A drag chain brings a robot's cables down beside its arm. A hollow bracket must hold the chain's end and lead the cables sideways into the arm.

Sizes are from the arm's side face and the centre of the cable opening in it:

- Mounting plate on the arm: 4 mm thick, with a 45 mm bushed opening. The bracket starts on its outer face.
- Chain end: it stands on top, centred 170 mm out, its foot 50 mm above the opening's centre. The foot is 48 wide and 134 long, with a 38 x 88 cable opening and M5 clearance holes 60 mm either side of its middle along the length.
- The outer end is closed by a separate cap; with it, nothing may stand out more than 250 mm.
- About nine leads, up to 9 mm thick, bend through a right angle inside at a 32 mm radius.
- Load: up to 100 N from chain and cables when the arm jerks.
- Dust must stay out. 60 a year.

A piece of rectangular tube is bracket and cable duct in one, with no folding. I use 60 x 100 x 5 in S235, set on edge. Its top is then 50 mm above the opening's centre, right where the chain's foot stands, and the 50 x 90 inside gives the leads room to bend.

Strength hardly matters: 100 N at 166 mm is 17 N m. The 5 mm wall is there for the threads, since M5 screws hold directly in it.

The tube is sawn to 236 mm, so it ends 240 mm from the arm and leaves room for the cap. A 38 x 88 window is milled in the top to match the chain foot's opening. Its 38 mm just fits the flat between the tube's rounded corners. Two M5 threads sit 60 mm either side of the window's middle; the outer one is 10 mm from the sawn end. Both ends are square for welding.

A plug of closed-cell foam keeps dust out. The chain's links are open, and the leads fill less than a quarter of the 38 x 88 window below them, so without a plug dust falls into the tube and on into the arm. The plug is 40 x 90 and 20 mm thick, with rounded corners like the window's, so it is squeezed by 1 mm on each side. It has a hole for each lead, 1 mm smaller than the lead and slit out to the plug's edge. Once the leads are in, it is put round them above the chain's foot and pressed down through the foot's opening into the window, until it is level with the tube's inside. The other 15 mm stand up in the chain's end, clear of the leads' bends.

The model, in CadQuery; the foam plug is a piece of its own:

```python
"""Arm box. z = 0 is the mounting plate's outer face, 4 mm out from the arm's side face, at the cable opening's centre; z runs outward, y up."""

import cadquery as cq

ARM = 150
LINK_W = 100
CHAIN_Y = -245
CHAIN_BOX, CHAIN_BOX_WALL, CHAIN_BOX_END, CHAIN_WINDOW = (60, 100), 5, -315, (38, 88)
CHAIN_BOLTS = [(0, -(LINK_W / 2 + 10)), (0, LINK_W / 2 + 10)]
BOX_FLANGE_T = 4


def box_section(size, wall, corner, length):
    outer = cq.Workplane("XY").rect(*size).extrude(length).edges("|Z").fillet(corner)
    inner = (
        cq.Workplane("XY")
        .rect(size[0] - 2 * wall, size[1] - 2 * wall)
        .extrude(length)
        .edges("|Z")
        .fillet(corner - wall)
    )
    return outer.cut(inner)


def box_length(wall):
    return -CHAIN_BOX_END - wall - BOX_FLANGE_T


def box_top(wall):
    return cq.Plane((0, CHAIN_BOX[1] / 2, -CHAIN_Y - wall - BOX_FLANGE_T), (1, 0, 0), (0, 1, 0))


wall = ARM / 2

window = cq.Sketch().rect(*CHAIN_WINDOW).vertices().fillet(10)

box = box_section(CHAIN_BOX, CHAIN_BOX_WALL, 2 * CHAIN_BOX_WALL, box_length(wall))
top = cq.Workplane(box_top(wall))
box = box.cut(top.placeSketch(window).extrude(-CHAIN_BOX_WALL))  # a slit foam plug closes it round the leads
box = box.cut(top.pushPoints(CHAIN_BOLTS).circle(5 / 2).extrude(-(CHAIN_BOX_WALL + 1)))

result = box
```
